A turntable's welded frame stands on its slewing bearing through this ring; 20 a year. Heights count up from the ring's underside, radii from the axis, in mm, and angles from the table's first slot.

Below, on steel stops 2 to 8 high, each ground to its own gap and 5 in the mean, lies the bearing's inner ring. It is 84 thick and bolted by 36 screws M20 × 120 from below, on radius 726, the first at 2°. Two 20 mm guide pins are pressed in from below at 7° and 187° on the same radius, and need 30 of depth.

Above stands a support ring, radius 654 to 692, with radial ribs inside and outside it. The outer ribs are 25.4 thick and cross the bolt circle at 5° and every 10° on. Beside the ring, floor plate and rib feet begin at radius 776.5 outside, and ribs end at 608.5 inside.

It passes 1,515 kN and 294 kN m into a raceway at radius 765. The frame is welded before the bearing is fitted.

The load comes down at radius 654 to 692 and leaves at 765, so the ring is twisted between them and has to be heavy. I use 50.8 plate in S355, which welds well. It also gives the bolts their thread: 120 less 84 and 5 leaves 31 in the ring, 1.55 diameters. Over the highest stop, 8, it is 28, or 1.4 diameters; that thread strips at some 390 kN, and a class 10.9 screw breaks at about 255.

It spans radius 610 to 775, which leaves 1.5 to the plates on either side for their welds. At this thickness it is flame cut, in one piece, so no seam crosses the bolt circle.

All holes are made after the frame is welded, because welding would shift a 1,452 bolt circle. The 36 threads run right through, so the tap clears its chips and no screw can bottom. The two pin holes are reamed to 19.97, a press fit for 20 pins, and stop at 30, which sets how far the pins stand out.

CAD program (CadQuery, mm):

```python
"""Mounting ring."""

import math
import cadquery as cq

BOLTS = 36
BOLT_D = 20
INNER_BOLT_R = 726
INNER_BOLT_AT = 2
GUIDE_ANGLES = (7, 187)
GUIDE_L = 105
GUIDE_OUT = 75
GUIDE_SEAT = 19.97
MOUNT_R, MOUNT_BORE_R, MOUNT_T = 775, 610, 50.8


def polar(r, angle):
    return r * math.cos(math.radians(angle)), r * math.sin(math.radians(angle))


def ring_of(r, count, start=0):
    return [polar(r, start + 360 * k / count) for k in range(count)]


INNER_BOLTS = ring_of(INNER_BOLT_R, BOLTS, INNER_BOLT_AT)
GUIDES = [polar(INNER_BOLT_R, a) for a in GUIDE_ANGLES]

ring = (
    cq.Workplane("XY")
    .circle(MOUNT_R)
    .circle(MOUNT_BORE_R)
    .extrude(MOUNT_T)
    .pushPoints(INNER_BOLTS)
    .circle(BOLT_D / 2)
    .cutThruAll()
    .pushPoints(GUIDES)
    .circle(GUIDE_SEAT / 2)
    .cutBlind(GUIDE_L - GUIDE_OUT)
)

result = ring
```
